This plate closes the top of a robot's lamp tower and carries the upper lamp holders.

Datum: its centre; angles from the robot's left.

- It rests on a tubular mast, 80 mm outside and 74 mm inside. Four M6 tie rods at radius 48 mm, every 90° from 0°, clamp it down. They are a metre long and stand loose when the plate is lowered over them.
- Lamp leads come up inside the mast and fan out.
- Eight stainless tubes, 30 mm outside and 166 mm long, at radius 132 mm, every 45° from 0°, hang from it for good, flush with its top.
- A cover over each tube has M3 screws 8 mm inward of the tube's axis and 23 mm to either side.
- Four sensors with M10 stems at radius 126 mm, from 22.5°, each with a 3 mm peg 13 mm further out.
- Four M5 cap screws at radius 133 mm, from 67.5°.
- Room inside the cap: 302 mm diameter.
- UV-C from below; everything earthed.

Eight stainless tubes are to stay on the plate for good, so I make it of the same 304 steel and TIG-weld them in. The weld needs no filler of another metal, and UV-C doesn't harm it. Pickling the welds and then passivating them restores the surface.

The plate is a laser-cut disc, 300 mm across and 4 mm thick. The tubes sit in 30.1 mm holes, which place them but don't hold them straight: in 4 mm of plate a tube can lean 1.3°, which is nearly 4 mm at its lower end. A jig must hold all eight square to the plate for welding. Outside each hole only about 3 mm of metal remains, because the cap has room for hardly more.

A 64 mm hole in the middle passes the leads and still leaves the mast's whole rim to bear on. Pairs of slots round it take cable ties. The rod holes are 6.2 mm, countersunk to 8 mm from below, so that four loose rods find their way in.

The M3 holes are tapped in the plate. Two 6 mm holes take earth studs, and an 18 mm hole passes an earth lead.

CAD program (FreeCAD, mm):

```python
"""Top plate."""

import math
import FreeCAD as App
import Part
from FreeCAD import Vector

DRAFT = 4.5
WALL = 4
PLATE = 4
BLOCK_REACH = 18
TOP_EARTH = (78, 67.5)
LAMPS = 8
LAMP_R = 132
SLEEVE_D = 30
TOP_D = 300
TOP_Z = 1652
CABLE_BORE = 64
TOP_FACE = TOP_Z + PLATE
LEAD_HOLE = 18
BOND_HOLE = (96, 236)
BOND_EARTH = (88, 270)
ROD_R = 48
ROD_HOLE = 6.2
RETAINER_SCREWS, SENSOR_R = [(-8, y) for y in (-23, 23)], 126
SENSOR_PEG = (13, 0)
CAP_Z, CAP_R = 1645, 156
CAP_BLOCK_R = CAP_R - WALL - (TOP_FACE - CAP_Z) * math.tan(math.radians(DRAFT)) - 0.4 - BLOCK_REACH
TOP_TIES = [22.5 + 90 * k for k in range(4)] + [247.5]
TOP_TIE_R = 62
CLEAR = {3: 3.4, 4: 4.5, 5: 5.5, 6: 6.6, 8: 9, 10: 11}
Z_AXIS = Vector(0, 0, 1)


def rounds(d, span, spots=((0, 0),)):
    """Cylinders at spots of a plane, between two distances from it."""
    return [Part.makeCylinder(d / 2, span[1] - span[0], Vector(x, y, span[0])) for x, y in spots]


def tie_slots(spots, span):
    slots = []
    for x, y, a in spots:
        place = App.Placement(Vector(x, y, 0), App.Rotation(Z_AXIS, a))
        for side in (-5, 5):
            slot = Part.makeBox(7, 3.5, span[1] - span[0], Vector(-7 / 2, side - 3.5 / 2, span[0]))
            slots.append(slot.transformed(place.toMatrix()))
    return slots


def polar(r, angle):
    return r * math.cos(math.radians(angle)), r * math.sin(math.radians(angle))


def circle_of(r, count, first=0):
    return [polar(r, first + 360 * k / count) for k in range(count)]


def spots_on(place, spots):
    return [tuple(place.multVec(Vector(x, y, 0)))[:2] for x, y in spots]


def placed_at(r, angle):
    return App.Placement(Vector(*polar(r, angle), 0), App.Rotation(Z_AXIS, angle))


LAMPS_AT = [placed_at(LAMP_R, 360 * k / LAMPS) for k in range(LAMPS)]
SENSORS_AT = [placed_at(SENSOR_R, 22.5 + 90 * k) for k in range(4)]


def rod_holes(z):
    """With a lead-in from below."""
    lead_in = 4 - ROD_HOLE / 2
    return [
        Part.makeCylinder(ROD_HOLE / 2, PLATE, Vector(x, y, z)).fuse(
            Part.makeCone(4, ROD_HOLE / 2, lead_in, Vector(x, y, z)))
        for x, y in circle_of(ROD_R, 4)
    ]


through = (0, PLATE)
plate = rounds(TOP_D, through)[0]
cuts = rounds(CABLE_BORE, through)
cuts += rounds(SLEEVE_D + 0.1, through, circle_of(LAMP_R, LAMPS))
cuts += rounds(3, through, [spot for at in LAMPS_AT for spot in spots_on(at, RETAINER_SCREWS)])
cuts += rod_holes(0)
cuts += rounds(6, through, [polar(*TOP_EARTH), polar(*BOND_EARTH)])
cuts += rounds(LEAD_HOLE, through, [polar(*BOND_HOLE)])
cuts += rounds(10.5, through, circle_of(SENSOR_R, 4, 22.5))
cuts += rounds(CLEAR[3], through, [spot for at in SENSORS_AT for spot in spots_on(at, [SENSOR_PEG])])
cuts += rounds(CLEAR[5], through, circle_of(CAP_BLOCK_R, 4, 67.5))
cuts += tie_slots([(*polar(TOP_TIE_R, a), a) for a in TOP_TIES], through)

result = plate.cut(cuts).removeSplitter()
Part.show(result)
```
